A glass ball, 8 mm across, is bonded into the end of a small round holder and returns a laser beam. It needs a guard against knocks that also catches it if the bond lets go. Heights run forward from the holder's shoulder, which is 15 mm across. The ball's centre is at 1.8 mm and its front at 5.8 mm. The holder ends in an M13 x 0.5 male thread, 3 mm long. The beam is up to 2 mm wide, aims at the ball's centre and may arrive up to 25 degrees off the axis; it must not be clipped. Users wipe the glass with a cloth and isopropanol. It rides on moving machine parts, so keep it light. Production is 200 a year.

The guard has to stand in front of the glass yet leave it open to light and cloth. It is a ring 15 mm across and 6 mm long, so its face lies 0.2 mm ahead of the ball and takes the knock.

The narrowest place is a throat of 7.5 mm, smaller than the ball, which catches it after about 1 mm if the bond fails. The throat ends 2.9 mm in front of the ball's centre. There a 2 mm beam at 25 degrees reaches 2.5 mm from the axis, against a radius of 3.75. From the throat a wide cone opens to 12 mm at the face, so a cloth gets to the glass.

Behind, the M13 x 0.5 thread is 3 mm deep and the bore runs on to 4.2 mm, which gives the threading tool its run-out and leaves a 0.5 mm lip at the throat. It is turned from 6061, thread first from the back, then the cone, and anodised.

CAD program (CadQuery, mm):

```python
"""Reflector cap."""

from math import radians, tan
import cadquery as cq

SMALL_BREAK = 0.15
REFLECTOR_D = 15
CAP_L = 6
CAP_CHAMFER = 0.7
MOUTH_D = 12
THROAT_D = 7.5
CAP_THREAD = 13
CAP_PITCH = 0.5
CAP_THREAD_L = 3
CAP_BORE_DEPTH = 4.2
MOUTH_SLOPE = tan(radians(30))

r = REFLECTOR_D / 2
cap = (
    cq.Workplane("XZ")
    .polyline([
        (THROAT_D / 2, 0),
        (r - SMALL_BREAK, 0),
        (r, SMALL_BREAK),
        (r, CAP_L - CAP_CHAMFER),
        (r - CAP_CHAMFER, CAP_L),
        (MOUTH_D / 2, CAP_L),
        (THROAT_D / 2, CAP_L - (MOUTH_D - THROAT_D) / 2 * MOUTH_SLOPE),
    ])
    .close()
    .revolve(360, (0, 0), (0, 1))
    .faces("<Z").workplane(origin=(0, 0, 0))
    .hole(CAP_THREAD - CAP_PITCH, CAP_BORE_DEPTH)
    .faces("<Z").workplane(origin=(0, 0, 0))
    .hole(CAP_THREAD, CAP_THREAD_L)
)

result = cap
```
